Holder for the return pulley of a 2 m belt drive, with the end stop for its carriage. Datum: end frame's outer face y = 0, beam centreline x = 0, sand z = 0.
- Seat on the frame: plane y 15, 60 mm wide, z 115–151, with M4 threads at x ±20, z 122 and 144.
- Pulley: upright axis at x 6.5, y 36, z 145; 18 mm across, hub 8.5 mm long and 8 mm across, M5 bolt.
- The pulley must move 4 mm each way along y to set the belt.
- Belt load on the pulley: up to 124 N towards +y.
- Stop: a rubber bumper, 12 mm across and 10 high, centred at x -9, z 145, its tip at y 65.
- Motors on both sides leave 67 mm between them, up to y 44.
- Outdoors, 30 °C. One a year.

The belt pulls at z 145, almost level with the upper M4 screws at 144. Those two take most of the 124 N, the nearer one about 124 x 26.5 / 40 = 82 N, so a 5 mm flange on the given seat is enough.

Two 8 mm jaws stand out from the flange with 10 mm between them. Raised lands narrow the gap to 8.6 mm at the pulley's hub, so the flanges turn free. The bolt lies in 5.2 mm slots with 4 mm of travel each way. An M3 set screw in each jaw pushes it back against the belt. With two screws the bolt can be kept upright, and the setting doesn't rely on friction.

A solid nose beside the jaws ends at y 55 and carries the bumper, so impacts go straight into the flange.

It is one PLA print, made on its flange, with thick walls round the bolt. Nothing warm touches it.

The model, in FreeCAD:

```python
"""Idler bracket. Fork for the return pulley, with the near stop on its nose. A set screw in each jaw pushes the pulley's bolt along a slot and tightens the belt."""

import math
import FreeCAD as App
import Part
from FreeCAD import Vector

CLEAR = {3: 3.4, 4: 4.5, 5: 5.5, 8: 8.2}  # clearance holes
INSERT = {3: (4, 6), 4: (5.6, 8)}  # heat-set, drawn as melted in: hole, length
GT2_PITCH = 2
GT2_CORD = 0.254
BELT_T = 0.8
SMALL_TEETH = 20
SMALL_R = SMALL_TEETH * GT2_PITCH / math.tau - GT2_CORD
BUMPER_H = 10
BEAM_START = 15
PAD_W = 60
PAD_FACE = BEAM_START
PAD_BOTTOM = 115
PAD_X = 20
PAD_ZS = (122, 144)
BELT_Z = 145
PULLEY_X = SMALL_R + BELT_T / 2  # the clamped run lies on the beam's centre plane
IDLER_Y, IDLER_D, IDLER_W, IDLER_HUB = 36, 18, 8.5, 8
FLANGE_T, FORK_GAP, FORK_T, FORK_R, FORK_END = 5, 10, 8, 8, 52
IDLER_SLOT = 5.2
IDLER_TRAVEL = 4
NEAR_STOP = 65
STOP_X = -9
STOP_W = 12
GUIDE_PLAY = 0.1
SIDES = (-1, 1)
PAD_HOLES = [(side * PAD_X, z) for side in SIDES for z in PAD_ZS]
TO_Y = Vector(0, 1, 0)
TO_MINUS_Y = Vector(0, -1, 0)


def insert_holes(places, d):
    """Holes for heat-set inserts, going in along -y, 1 deeper than the insert."""
    hole, length = INSERT[d]
    return [Part.makeCylinder(hole / 2, length + 1, place, TO_MINUS_Y) for place in places]


def idler_slot(width, z):
    """The outline at z of a slot along the idler's travel."""
    r = width / 2
    x0, x1 = PULLEY_X - r, PULLEY_X + r
    y0, y1 = IDLER_Y - IDLER_TRAVEL, IDLER_Y + IDLER_TRAVEL
    a, b, c, d = Vector(x1, y0, z), Vector(x1, y1, z), Vector(x0, y1, z), Vector(x0, y0, z)
    return Part.Wire([
        Part.LineSegment(a, b).toShape(),
        Part.Arc(b, Vector(PULLEY_X, y1 + r, z), c).toShape(),
        Part.LineSegment(c, d).toShape(),
        Part.Arc(d, Vector(PULLEY_X, y0 - r, z), a).toShape(),
    ])


FORK_INSERTS = [Vector(PULLEY_X, FORK_END, BELT_Z + side * (FORK_GAP + FORK_T) / 2) for side in SIDES]

face, reach = PAD_FACE + FLANGE_T, FORK_GAP / 2 + FORK_T

flange = Part.makeBox(PAD_W, FLANGE_T, BELT_Z + reach - PAD_BOTTOM, Vector(-PAD_W / 2, PAD_FACE, PAD_BOTTOM))
flange = flange.makeFillet(3, [e for e in flange.Edges if abs(e.Length - FLANGE_T) < 1e-6])
flange = flange.cut([Part.makeCylinder(CLEAR[4] / 2, FLANGE_T, Vector(x, PAD_FACE, z), TO_Y) for x, z in PAD_HOLES])

jaws = [
    Part.makeBox(PULLEY_X + FORK_R - STOP_X, FORK_END - face, FORK_T, Vector(STOP_X, face, z))
    for z in (BELT_Z + FORK_GAP / 2, BELT_Z - reach)
]
nose = Part.makeBox(STOP_W, NEAR_STOP - BUMPER_H - face, 2 * reach, Vector(STOP_X - STOP_W / 2, face, BELT_Z - reach))
bracket = flange.fuse(jaws + [nose]).removeSplitter()

pocket = Part.Face(idler_slot(IDLER_D + 2, BELT_Z - FORK_GAP / 2)).extrude(Vector(0, 0, FORK_GAP))
bracket = bracket.cut(pocket).removeSplitter()

# Two lands hold the idler's inner race
land = (FORK_GAP - IDLER_W - GUIDE_PLAY) / 2
lands = []
for side in SIDES:
    root = idler_slot(IDLER_HUB + 2 * land, BELT_Z + side * FORK_GAP / 2)
    tip = idler_slot(IDLER_HUB, BELT_Z + side * (FORK_GAP / 2 - land))
    lands.append(Part.makeLoft([root, tip], True, True))
bracket = bracket.fuse(lands).removeSplitter()

bolt_slot = Part.Face(idler_slot(IDLER_SLOT, BELT_Z - reach)).extrude(Vector(0, 0, 2 * reach))
bracket = bracket.cut(bolt_slot)

screw_holes = [Part.makeCylinder(CLEAR[3] / 2, FORK_END - IDLER_Y, place, TO_MINUS_Y) for place in FORK_INSERTS]
bracket = bracket.cut(screw_holes)
bracket = bracket.cut(insert_holes(FORK_INSERTS, 3))

result = bracket.removeSplitter()
Part.show(result)
```
